Where an air cylinder's rod leaves the pressure room, one piece has to guide it, seal it and let the supply air in. Datum: the lower end of its seat, z up toward the open, dusty side.
- Housing: 18 mm JS7 seat, 10 mm deep, ending at a shoulder with a 10.4 mm hole. The piece goes in from below through a 20 mm bore.
- Air: 3 mm passages from front and rear, centred at z 2.5 mm; air must reach the cylinder below.
- Rod: 7.94 mm, hard-chromed, 38.9 mm stroke, no side load.
- Rod seal with wiper: 8x12 mm, 3 mm high under its heel; the wiper points up through the shoulder's hole.
- O-ring 14x1.5 mm for the outside.
- The piston's washer stops 1.7 mm below z 0.
- 6 bar, oil-free at times. 1,200 a year.

Phosphor bronze suits a chromed rod that may run on dry air. The bush is turned in two chuckings: the seat and the bore together, so they run true, then the end with both seal rooms.

The 8 mm bore guides the rod over 6.5 mm with 0.06 mm of play, enough where no side load acts. Only the upper part of the outside, 18.05 mm across, is pressed into the seat. Below it a 15.5 mm neck leaves a gap of 1.25 mm all round, through which air from the passages flows down into the cylinder.

The upper end seats on the shoulder, and the press fit holds it there. Pressure adds little: air also fills the rod seal's room and can creep past the press fit to the O-ring, and it pushes back on both floors, which leaves 0.6 x π/4 x (14² - 12²) = 24.5 N upward. A rebate 1.2 mm high squeezes the 1.5 mm O-ring against that shoulder. The ring is 17 mm across, so it passes the air passages without touching them. A 12 mm room, 3.2 mm deep, holds the rod seal.

CAD program (CadQuery, mm):

```python
"""Rod bush."""

import cadquery as cq

GLAND_D, GLAND_L, GLAND_TIGHT, GLAND_BAND, GLAND_NECK_D = 18, 10, 0.05, 5.5, 15.5  # rod bush; air passes round its neck
ROD_D = 8
ROD_SEAL_D = 12
ROD_SEAL_ROOM = 3.2
GLAND_RING, GLAND_REBATE = (14, 1.5), 1.2  # it seals on the seat's shoulder, and passes the ports without touching
LEAD = 0.3

r, neck, spigot = (GLAND_D + GLAND_TIGHT) / 2, GLAND_NECK_D / 2, GLAND_RING[0] / 2
band, rebate, room, floor = GLAND_L - GLAND_BAND, GLAND_L - GLAND_REBATE, ROD_SEAL_D / 2, GLAND_L - ROD_SEAL_ROOM
bush = (
    cq.Workplane("XZ")
    .polyline([
        (ROD_D / 2 + LEAD, 0), (neck, 0), (neck, band), (r, band), (r, rebate - 2 * LEAD), (r - LEAD, rebate), (spigot, rebate),
        (spigot, GLAND_L), (room + LEAD, GLAND_L), (room, GLAND_L - LEAD), (room, floor), (ROD_D / 2, floor), (ROD_D / 2, LEAD),
    ])
    .close()
    .revolve(360, (0, 0, 0), (0, 1, 0))
)

result = bush
```
